A cover for the encoder at the back of a small motor, keeping grit and fingers off its magnet and board.

Datum: the motor's axis and the end face of its can, heights away from the motor.
- Can 24.4 mm in diameter, 31 mm long.
- Round board, 24 mm in diameter and 1.6 mm thick, with its near face at 2.5 mm.
- On one side the board has a tongue 16 mm wide, reaching 16 mm from the axis. It carries a socket 15.9 mm wide and 4.8 mm high, whose mouth must stay open to a plug.
- A 12 mm magnet spins with its top at 8.6 mm.
- Goes on and comes off by hand, many times, and stays on when the robot is shaken.
- Warm motor, dry and dusty air.
- 2,000 a year.

It has to snap repeatedly, so it is moulded in PA6, which stretches and recovers.

The skirt overlaps the can by 3 mm and is 0.1 mm tight on its diameter. A 0.35 mm bead snaps behind the board's rim, and a ledge on the far side stops it. Even as a closed ring it would stretch only 0.35 / 12 = 3 %. The bead runs round 210° and ends short of the socket's opening, so the open side lets the skirt spread and the moulding strip off its core.

The notch is 16.6 mm wide at its top and wider toward the rim. It passes tongue and socket as the cap slides on, with 0.3 mm above the socket.

The cap is 14 mm long and 27 mm in diameter, with a 1.3 mm end wall. That leaves 1.1 mm over the spinning magnet. Outside and upper room have 1° of draft.

CAD program (build123d, mm):

```python
"""Encoder cap. It snaps on and off by hand. z = 0 is the rim."""

from math import radians, tan
from build123d import *

DRAFT = 3
LEAD_IN = 0.3
CAN_D = 24.4
REAR_BOSS_L = 2.5
BOARD_D = 24.0
BOARD_T = 1.6
BOARD_TONGUE_W = 16.0
SOCKET_SIZE = (8.5, 15.9, 4.8)
CAP_D, CAP_L, CAP_EDGE, CAP_DRAFT = 27.0, 14.0, 1.0, 1.0
CAP_WALL, CAP_GRIP, CAP_LEDGE, CAP_FILLET = 1.3, 3.0, 0.3, 0.4
CAP_TIGHT = 0.1  # on the can's diameter
CAP_BEAD, CAP_BEAD_ARC = 0.35, 210  # it snaps behind the board, on with 20 N and off with 30, and ends short of the notch
CAP_BEAD_ZS = (3.2, 4.6, 4.9, 5.8)  # its lead-in starts, its crest from and to, its catch ends
CAP_NOTCH_W = BOARD_TONGUE_W + 0.6


def cap_outside():
    with BuildPart() as outside:
        with BuildSketch():
            Circle(CAP_D / 2)
        extrude(amount=CAP_L, taper=CAP_DRAFT)
        fillet(outside.edges().sort_by(Axis.Z)[-1], CAP_EDGE)
    return outside.part


def cap_rooms():
    """The skirt springs on the motor's can; the board's rim lies between a bead and a ledge; the socket stands out through the notch."""
    skirt, bead, room = (CAN_D - CAP_TIGHT) / 2, BOARD_D / 2 - CAP_BEAD, BOARD_D / 2 - CAP_LEDGE
    ledge, floor = CAP_GRIP + REAR_BOSS_L + BOARD_T, CAP_L - CAP_WALL
    notch_top = ledge + SOCKET_SIZE[2] + 0.3
    with BuildPart() as rooms:
        with BuildSketch(Plane.XZ):
            Polygon((0, 0), (skirt + LEAD_IN, 0), (skirt, 2 * LEAD_IN), (skirt, ledge), (room, ledge),
                    (room - (floor - ledge) * tan(radians(CAP_DRAFT)), floor), (0, floor), align=None)
        revolve(axis=Axis.Z)
        fillet(rooms.edges().sort_by(Axis.Z)[-1], CAP_FILLET)
        with BuildSketch(Plane.XZ.rotated((0, 0, 180 - CAP_BEAD_ARC / 2))):
            Polygon(*zip((CAN_D / 2, bead, bead, CAN_D / 2), CAP_BEAD_ZS), align=None)
        revolve(axis=Axis.Z, revolution_arc=CAP_BEAD_ARC, mode=Mode.SUBTRACT)
        with BuildSketch(Plane.YZ) as notch:
            Trapezoid(CAP_NOTCH_W + 2 * notch_top * tan(radians(DRAFT)), notch_top, 90 - DRAFT, align=(Align.CENTER, Align.MIN))
            fillet(notch.vertices().group_by(Axis.Y)[-1], CAP_FILLET)
        extrude(amount=CAP_D)
    return rooms.part


outside, rooms = cap_outside(), cap_rooms()
with BuildPart() as cap:
    add(outside)
    add(rooms, mode=Mode.SUBTRACT)

result = cap.part
```
